A one-person multirotor carries two motors at the end of each of four level arms. This part is the arm. All positions are distances r from the craft's centre.

- Root clamp: two saddles, 80 mm bore and 24 mm wide, centred at r = 135 and 295; a vertical M8 bolt crosses at r = 135.
- Motor mount: 80 mm bore from r = 1,016 to 1,098, its last 8 mm rounded inward, with a vertical M8 bolt at r = 1,054.
- Between them, a cage clamp and two controller collars slide on over 80 mm.
- Power and signal cables run inside and leave at r = 702, one bundle to each side, through grommets for 34 mm holes.
- Keep r below 100 free for crossing cables.
- Load: 1,130 N upward at r = 1,202. The rise there may be 10 mm at most.
- Outdoors, in rain. 160 a year.

Every neighbour grips 80 mm, so the outside is given and the wall is what I choose. The free length runs from the saddle's edge at r = 307 to the load at 1,202, which is 895 mm. The tube also bends between the saddles, so I work out the rise for a beam resting on their middles, 160 mm apart, with the load 907 mm beyond the outer one. In aluminium a 2 mm wall would rise 12.8 mm under 1,130 N, over the limit; 3 mm rises 8.9 mm, and 9.6 mm with shear, just within it. The stress at the saddle's edge is then 1,011 N m on 13,470 mm³, or 75 MPa, easy for 6061-T6.

Drawn tube in that size needs only sawing, drilling and anodising. I cut it 970 mm long, from r = 120 to 1,090, so it fills the inner saddle and stops where the mount's bore begins to round inward.

The two bolt holes are 8.2 mm, drilled straight through from the top. The 34 mm cable holes go in the sides, level with the axis, where upward bending stresses the wall least.

CAD program (CadQuery, mm):

```python
"""Arm."""

import math
import cadquery as cq

ROTOR_PITCH = 1700
ARM_R = ROTOR_PITCH / math.sqrt(2)
ARM_D = 80
ARM_WALL = 3
ARM_LEN = 970
ARM_TIP = 112
TIP_BOLT_X = -148
CROSS_HOLE = 8.2
ARM_ROOT = ARM_R - ARM_TIP - ARM_LEN
GROMMET_X = -500
GROMMET_HOLE = 34
SADDLE_R = (135, 295)


def tube(d, wall, start, end):
    """A length of round tube along X."""
    return cq.Workplane("YZ", origin=(start, 0, 0)).circle(d / 2).circle(d / 2 - wall).extrude(end - start)


cross_holes = (
    cq.Workplane("XY")
    .pushPoints([(SADDLE_R[0], 0), (ARM_R + TIP_BOLT_X, 0)])
    .circle(CROSS_HOLE / 2)
    .extrude(ARM_D, both=True)
)
grommet_holes = (
    cq.Workplane("XZ")
    .center(ARM_R + GROMMET_X, 0)
    .circle(GROMMET_HOLE / 2)
    .extrude(ARM_D, both=True)
)

result = tube(ARM_D, ARM_WALL, ARM_ROOT, ARM_ROOT + ARM_LEN).cut(cross_holes).cut(grommet_holes)
```
